- Closes the underside of a robot's foot, so that splashes on the counter stay out of the wiring. It comes off for service.
- Datum: the foot's vertical axis and its table face.
- It lies in a round recess, 95 mm across and 4.5 mm deep from the table face.
- The recess has four M3 threads on an 86 mm circle, 90° apart. The screws have heads 5.7 mm wide and 1.65 mm high, which must stay clear of the table.
- A foam ring, 79.6 mm outside and 75.6 mm inside, presses on it from above.
- No load but the foam's; indoor use with water and cleaning agents.
- 400 a year.

Recess depth less screw head leaves 4.5 − 1.65 = 2.85 mm, so the plate must be thinner than that. Sheet of 2 mm leaves the heads 0.85 mm above the table.

A flat disc needs no tool of its own: it is laser-cut from 5052 aluminium, tumbled to take off the burr, and anodised against water and cleaning agents.

At 94 mm across it has 0.5 mm of play all round in the recess. The four 3.4 mm holes sit on the 86 mm circle, outside the foam, so a leak past a screw does not reach the wiring. They leave 2.3 mm of metal to the edge, enough for a cover that only presses on foam.

The model, in build123d:

```python
"""Base cover. z = 0 is its underside, which lies 2.5 mm above the foot's table face."""

from functools import cache
from build123d import *

CLEAR = {2: 2.4, 2.5: 2.9, 3: 3.4, 4: 4.5, 5: 5.5, 6: 6.6}
COVER_R = 47
COVER_T = 2
COVER_CIRCLE = 43
COVER_M = 3
ON_FLOOR = (Align.CENTER, Align.CENTER, Align.MIN)


@cache
def make_base_cover():
    with BuildPart() as part:
        Cylinder(COVER_R, COVER_T, align=ON_FLOOR)
        with PolarLocations(COVER_CIRCLE, 4):
            Hole(CLEAR[COVER_M] / 2)
    return part.part


result = make_base_cover()
```
